Behind a robot's elbow, six motor plugs and their wires need a closed hood against dust and splashes. It sits on a flat plate 3 mm thick, with a gasket squeezed to 1.6 mm. Seen from the screws' side, the plate is a 184 mm circle with a foot whose two lower corners, of 14 mm radius, are centred at 40/-139 and 72/-139 mm from the circle's centre. On the left, a hollow corner of 10 mm radius, centred at 16/-101 mm, joins the foot to the circle. M4 x 12 screws come through the plate at nine places: on a 170 mm circle at 10°, 60°, 120°, 170°, 220° and 270°, and at 37/-145, 78/-143 and 82/-67 mm. The wires leave the plugs rearward and turn about 40 mm behind the plate. They pass out through the plate in an M25 cable gland at 56/-123 mm, which stands 6 mm into the hood. The hood carries no load but knocks. We build 1,000 robots a year, each with one.

Room for the wires sets the depth. They turn 40 mm behind the plate, and 62 mm inside leaves space for their thickness and bend. With a 4 mm floor the hood is 66 mm deep.

It is sand cast in A356. At 1,000 a year a simple pattern is enough, and the shape draws straight off it: the outside has about 2° of draft, and the walls are about 4 mm. The rear edge is rounded to 9 mm against knocks.

The screws come from the plate's side, so the hood has threads and no holes through its skin that could leak. Nine bosses run the full depth, about 10 mm across at the mouth and 15 mm at the floor. Their M4 threads are 11 mm deep, and the screws use about 7 mm. Only the rim is milled, flat for the gasket.

The part in build123d (millimetres):

```python
"""Rear cover.

The milled rim lies at x = -178, and the hood reaches from it toward -x. Seen from the screws' side, y runs to the right and z up,
and the centre of the plate's circle is at y = 0, z = 127. In an outline of circles (y, z, radius), a negative radius is a hollow corner.
"""

import math
from collections import namedtuple
from functools import cache
from build123d import *

def polar(radius, angle, about=(0, 0)):
    return (about[0] + radius * math.cos(math.radians(angle)), about[1] + radius * math.sin(math.radians(angle)))


Facing = namedtuple("Facing", "side level outline width")
Bore = namedtuple("Bore", "side level spots d depth cored fit over", defaults=[0, False, 0])
Tap = namedtuple("Tap", "side level spots d depth")
Slot = namedtuple("Slot", "side level ends width depth")
Pocket = namedtuple("Pocket", "side level outline depth")
Notch = namedtuple("Notch", "side level angles depth waist reach")  # 60 degrees wide at the waist, with flanks of 45 degrees
Groove = namedtuple("Groove", "side level at d width depth")
Tang = namedtuple("Tang", "d flats start end runout", defaults=[5])
Casting = namedtuple("Casting", "body rooms")
STOCK = 3
LEAD_IN = 0.5
PITCH = {3: 0.5, 4: 0.7, 5: 0.8, 6: 1, 8: 1.25, 10: 1}  # by thread diameter; all are coarse but M10 x 1
SHEET = 3
WRIST_MOTOR_LENGTH = 160
MOTOR_PLATE = 15
REAR_X = -MOTOR_PLATE - WRIST_MOTOR_LENGTH - SHEET
REAR_DEPTH = 66
REAR = [(0, 127, 92), (16, 26, -10), (40, -12, 14), (72, -12, 14)]
REAR_SPOTS = [polar(85, a, (0, 127)) for a in (10, 60, 120, 170, 220, 270)] + [(37, -18), (78, -16), (82, 60)]
REAR_COVER_CUTS = [Facing("+X", REAR_X, REAR, 0), Tap("+X", REAR_X, REAR_SPOTS, 4, 11)]
TANG_PLAY = 0.02
PLANES = {"X": Plane.YZ, "Y": Plane.XZ, "Z": Plane.XY}
SENSE = {"X": 1, "Y": -1, "Z": 1}


def spot(axis, level, at):
    return PLANES[axis].from_local_coords((*at, level * SENSE[axis]))


def outward(side):
    return spot(side[1], int(side[0] + "1"), (0, 0))


def belt(circles):
    """For each circle of an outline: centre, radius, the angle at which the belt meets it, and how far it wraps."""
    leaves = [math.degrees(math.atan2(b[1] - a[1], b[0] - a[0]) - math.acos((a[2] - b[2]) / math.dist(a[:2], b[:2]))) for a, b in zip(circles, circles[1:] + circles[:1])]
    return [(c[:2], c[2], meets, (goes - meets) % 360 if c[2] > 0 else -((meets - goes) % 360)) for c, meets, goes in zip(circles, leaves[-1:] + leaves, leaves)]


def outline(circles, grow=0):
    arcs = [[polar(r + grow, meets + wrap * k / 2, at) for k in range(3)] for at, r, meets, wrap in belt(circles)]
    return Face(Wire([edge for arc, after in zip(arcs, arcs[1:] + arcs[:1]) for edge in (Edge.make_three_point_arc(*arc), Edge.make_line(arc[2], after[0]))]))


def rounded_path(points):
    """Lines through points (u, v) or (u, v, radius of that corner)."""
    edges, here = [], Vector(points[0][:2])
    for before, corner, after in zip(points, points[1:], [*points[2:], None]):
        at = Vector(corner[:2])
        if len(corner) == 2:
            edges.append(Edge.make_line(here, at))
            here = at
            continue
        back, on = (Vector(before[:2]) - at).normalized(), (Vector(after[:2]) - at).normalized()
        half = math.acos(back.dot(on)) / 2
        leg = corner[2] / math.tan(half)
        edges += [Edge.make_line(here, at + back * leg), Edge.make_three_point_arc(at + back * leg, at + (back + on).normalized() * corner[2] * (1 / math.sin(half) - 1), at + on * leg)]
        here = at + on * leg
    return edges


def swept(axis, circles, profile):
    """A drafted body: a profile of (offset, level, corner radius) led round an outline."""
    profile = [(p[0], p[1] * SENSE[axis], *p[2:]) for p in profile]
    edges, rim = rounded_path(profile), belt(circles)
    path = [e for k, e in enumerate(edges) if 0 < k < len(edges) - 1 or abs((e @ 0).Y - (e @ 1).Y) > 1e-6]
    faces = [outline(circles, p.X).translate((0, 0, p.Y)) for p in (path[0] @ 0, path[-1] @ 1)]
    for (at, r, meets, wrap), (next_at, next_r, leaves, _) in zip(rim, rim[1:] + rim[:1]):
        first, last = (Plane(polar(r, a, at), polar(1, a), polar(1, a - 90)) for a in (meets, leaves))
        faces += [Face.revolve(first * edge, abs(wrap), Axis((*at, 0), (0, 0, wrap))) for edge in path]
        faces += [Face.extrude(last * edge, Vector(polar(next_r, leaves, next_at)) - last.origin) for edge in path]
    return PLANES[axis] * Solid(Shell(faces))


def revolved(axis, section, at=(0, 0)):
    """A closed section of (radius, level, corner radius) turned about an axis."""
    section = [(p[0], p[1] * SENSE[axis], *p[2:]) for p in section]
    return PLANES[axis] * (Pos(*at) * Solid.revolve(Plane.XZ * Face(Wire(rounded_path([*section, section[0]]))), 360, Axis.Z))


def boss(axis, at, *profile):
    return revolved(axis, [(0, profile[0][1]), *profile, (0, profile[-1][1])], at)


def barrel(axis, at, d, start, end):
    return boss(axis, at, (d / 2, start), (d / 2, end))


def prism(axis, circles, start, end, grow=0):
    return swept(axis, circles, [(grow, start), (grow, end)])


def pilot_depth(cut):
    """How deep the drill goes before a tap or reamer."""
    return cut.depth + (2 * PITCH[cut.d] if isinstance(cut, Tap) else 1 if cut.ream else 0)


def pilot_size(cut):
    return round(cut.d - (PITCH[cut.d] if isinstance(cut, Tap) else 0.2 if cut.ream else 0), 1)


def notch_corners(cut, angle, inset):
    apex = polar(2 * inset, angle)
    return [polar(cut.reach - 2 * inset, angle - 30, apex), apex, polar(cut.reach - 2 * inset, angle + 30, apex)]


def machine(cuts):
    """Takes machined faces, seats and holes from the part that is being built."""
    for cut in cuts:
        if isinstance(cut, Tang):
            with Locations(*[(0, s * (cut.flats + cut.d - TANG_PLAY) / 2, cut.start) for s in (1, -1)]):
                Box(cut.d, cut.d, 2 * abs(cut.end - cut.start), mode=Mode.SUBTRACT)
            if cut.runout:
                add([barrel("X", (s * ((cut.flats - TANG_PLAY) / 2 + cut.runout), cut.end), 2 * cut.runout, -cut.d, cut.d) for s in (1, -1)], mode=Mode.SUBTRACT)
            continue
        axis, up = cut.side[1], int(cut.side[0] + "1")
        if isinstance(cut, Facing):
            band = outline(cut.outline, 2)
            if 0 < cut.width < min(r for _, _, r in cut.outline):
                band = Face(band.outer_wire(), [outline(cut.outline, -cut.width).outer_wire()])
            extrude(PLANES[axis].offset(cut.level * SENSE[axis]) * band, STOCK + 1, outward(cut.side), mode=Mode.SUBTRACT)
            continue
        if isinstance(cut, Slot):
            add(prism(axis, [(*at, cut.width / 2) for at in cut.ends], cut.level + up, cut.level - up * cut.depth), mode=Mode.SUBTRACT)
            continue
        if isinstance(cut, Pocket):
            add(prism(axis, cut.outline, cut.level + up, cut.level - up * cut.depth), mode=Mode.SUBTRACT)
            continue
        if isinstance(cut, Notch):
            add([Solid.make_loft([Wire.make_polygon([(*at, z) for at in notch_corners(cut, angle, cut.waist - z)]) for z in (cut.level - cut.depth, cut.level + 0.5)], True) for angle in cut.angles], mode=Mode.SUBTRACT)
            continue
        r = cut.d / 2
        if isinstance(cut, Groove):
            add(revolved(axis, [(r + u * cut.width / 2, cut.level + up * v) for u, v in ((-1, 1), (1, 1), (1, -cut.depth), (-1, -cut.depth))], cut.at), mode=Mode.SUBTRACT)
            continue
        if isinstance(cut, Bore):
            mouth = [(r + LEAD_IN, cut.over + 0.5), (r + LEAD_IN, 0), (r, -LEAD_IN)] if cut.fit else [(r, cut.over + 0.5)]
            section = [(0, cut.over + 0.5), *mouth, (r, -cut.depth), (0, -cut.depth)]
        else:
            core, deep = pilot_size(cut) / 2, pilot_depth(cut)
            section = [(0, 0.5), (r, 0.5), (r, -cut.depth), *([(core, -cut.depth), (core, -deep)] if core < r else []), (0, -deep - 0.6 * core)]
        add([revolved(axis, [(u, cut.level + up * v) for u, v in section], at) for at in cut.spots], mode=Mode.SUBTRACT)


@cache
def rear_cover_casting():
    with BuildPart() as body:
        add(swept("X", REAR, [(0, REAR_X + STOCK), (-2.5, REAR_X - REAR_DEPTH, 9), (-12.5, REAR_X - REAR_DEPTH)]))
    with BuildPart() as room:
        add(swept("X", REAR, [(-3.5, REAR_X + 12), (-6.5, REAR_X - REAR_DEPTH + 4, 5), (-12.5, REAR_X - REAR_DEPTH + 4)]))
        add([boss("X", at, (4.5, REAR_X + 13), (7.5, REAR_X - REAR_DEPTH)) for at in REAR_SPOTS], mode=Mode.SUBTRACT)
    return Casting(body.part, [room.part])


casting = rear_cover_casting()
cuts = REAR_COVER_CUTS

with BuildPart() as piece:
    add(casting.body)
    for room in casting.rooms:
        add(room, mode=Mode.SUBTRACT)
    machine(cuts)

result = piece.part
```
